A slot die's upper half, 55 kg, swings open about 180° on two pins, one at each end, for cleaning. Fully open, it rests on a stop beside each pin, 15.5 mm below the pin's axis, with its centre of mass about 80 mm out from that axis. Each pin passes through a fork 34 mm across, with its outer face as datum. The fork holds dry lined bushes, 8 mm bore and 8 mm long, at its two outer edges. Between them sits the swinging tongue, also bored 8 mm, with an M5 set screw pointing at the pin 17 mm in; the pin must turn with the tongue. While the die is running, a 5 mm lock pin has to be parked here. It is 22 mm long under its head, and a sprung ball 17 mm down stands 0.45 mm proud. Outside the fork there is at least 100 mm free. No oil is allowed near the coating. Sixty a year.

Half of 55 kg is 270 N, or about 2 MPa on each bush while the half swings. Fully open, the stop's short lever raises this: 270 N × 80 / 15.5 is 1.4 kN on the stop and about as much on the pin, so 700 N or 11 MPa on each bush, which a dry lining bears easily at rest. Bending at mid-pin is at most 700 N × 13 mm over 34 mm³, or 270 MPa, under a third of the yield of aged 17-4PH. So wear and fit matter more than strength. A dry lining wants a hard, smooth shaft: the pin is turned from 17-4PH, age hardened and ground to 7.97 mm, 0.03 mm under the bush bore.

Midway through the fork a groove 7 mm in diameter and 6 mm wide takes the set screw. It keeps the pin in place, and any burr the screw raises stays below the running surface, so the pin still pulls out through the bush. A 14 mm collar sits at the fork's outer face.

The pin carries on 16 mm outside the fork and is bored 5.1 mm, 23 mm deep, as the lock pin's parking place. Inside, a 6.2 mm groove catches the sprung ball. The wall there is 0.9 mm, which at 700 N a bush sees only about 36 MPa in average shear.

The part in OpenSCAD (millimetres):

```openscad
// Hinge pin.

$fn = 96;

PLATE_T = 34;
PIN_D = 8;
PIN_PLAY = 0.03;
PIN_CHAMFER = 0.5;
PIN_COLLAR = [14, 2];  // diameter, height
PIN_GROOVE = [7, 6];  // diameter, width
STEM_L = 16;
LOCK_HOLE = 5.1;
LOCK_GRIP = 16;
LOCK_L = 22;
BALL_GROOVE = [6.2, 2.5];  // diameter, width
eps = 0.01;

module pin_body() {
    shank_r = (PIN_D - PIN_PLAY) / 2;
    stem_r = PIN_D / 2;
    groove_r = PIN_GROOVE[0] / 2;
    groove_low = -(PLATE_T + PIN_GROOVE[1]) / 2;
    groove_high = groove_low + PIN_GROOVE[1];

    rotate_extrude()
        polygon([
            [0, -PLATE_T],
            [shank_r - PIN_CHAMFER, -PLATE_T],
            [shank_r, -PLATE_T + PIN_CHAMFER],
            // groove for the set screw
            [shank_r, groove_low],
            [groove_r, groove_low],
            [groove_r, groove_high],
            [shank_r, groove_high],
            // collar
            [shank_r, 0],
            [PIN_COLLAR[0] / 2, 0],
            [PIN_COLLAR[0] / 2, PIN_COLLAR[1]],
            [stem_r, PIN_COLLAR[1]],
            // stem
            [stem_r, STEM_L - PIN_CHAMFER],
            [stem_r - PIN_CHAMFER, STEM_L],
            [0, STEM_L]
        ]);
}

difference() {
    pin_body();

    // hole for the lock
    translate([0, 0, STEM_L - LOCK_L - 1])
        cylinder(d = LOCK_HOLE, h = LOCK_L + 1 + eps);

    // groove for the lock's ball
    translate([0, 0, STEM_L - LOCK_GRIP - BALL_GROOVE[1]])
        cylinder(d = BALL_GROOVE[0], h = BALL_GROOVE[1]);
}
```
